An electronics bay in a driverless truck is closed by a 3 mm lid. The lid needs something to be screwed to at each end of the bay. Design that support, 200 a year.

Take the inner face of the bay's side plate and the lid's underside as datums.

- The lid has two 6.6 mm holes at each end, 160 apart and 10 from the side plate's inner face. M6 × 12 screws go through them.
- Between the rear wall and a beam in front, the bay's opening is 232 long, and the holes lie evenly about its middle.
- A shelf with the controllers is lowered into the bay past the support. Its edge passes 24 from the side plate.
- A hand leaning on the lid presses down with 300 N.

The shelf's path decides the shape: the support may stand out less than 24 mm from the side plate. A plain bar 21 wide, welded to the plate, leaves 3 mm.

It is 10 thick. The screws reach 9 mm below the lid, so they stay inside the tapped holes and have one and a half diameters of thread. The holes lie 10 from the plate and 11 from the free edge.

The bar is 222 long, with 5 mm free at each end of the opening, so it needs no fitting. Pressed down further in, the lid bears on the bar's free edge, 21 mm from the weld. There the 300 N makes 6.3 N m, less than 2 MPa over the full length.

S235 plate is laser-cut and the two holes are tapped M6. The top lies level with the lid's underside.

The part in CadQuery (millimetres):

```python
"""Lid ledge. The side plate's inner face is at y = 394, the lid's underside at z = 10, and the middle of the bay's opening at x = 0."""

import cadquery as cq

BODY_HALF = 402
SIDE_T, WALL_T = 8, 10
INSIDE = BODY_HALF - SIDE_T
LID_SCREW_Y = 384
LEDGE_LENGTH = 222
LEDGE_PITCH = 160
SIDES = (-1, 1)

screw_y = LID_SCREW_Y

result = (
    cq.Workplane("XY")
    .moveTo(-LEDGE_LENGTH / 2, screw_y - 11)
    .lineTo(LEDGE_LENGTH / 2, screw_y - 11)
    .lineTo(LEDGE_LENGTH / 2, INSIDE)
    .lineTo(-LEDGE_LENGTH / 2, INSIDE)
    .close()
    .pushPoints([(s * LEDGE_PITCH / 2, screw_y) for s in SIDES])
    .circle(6 / 2)
    .extrude(WALL_T)
)
```
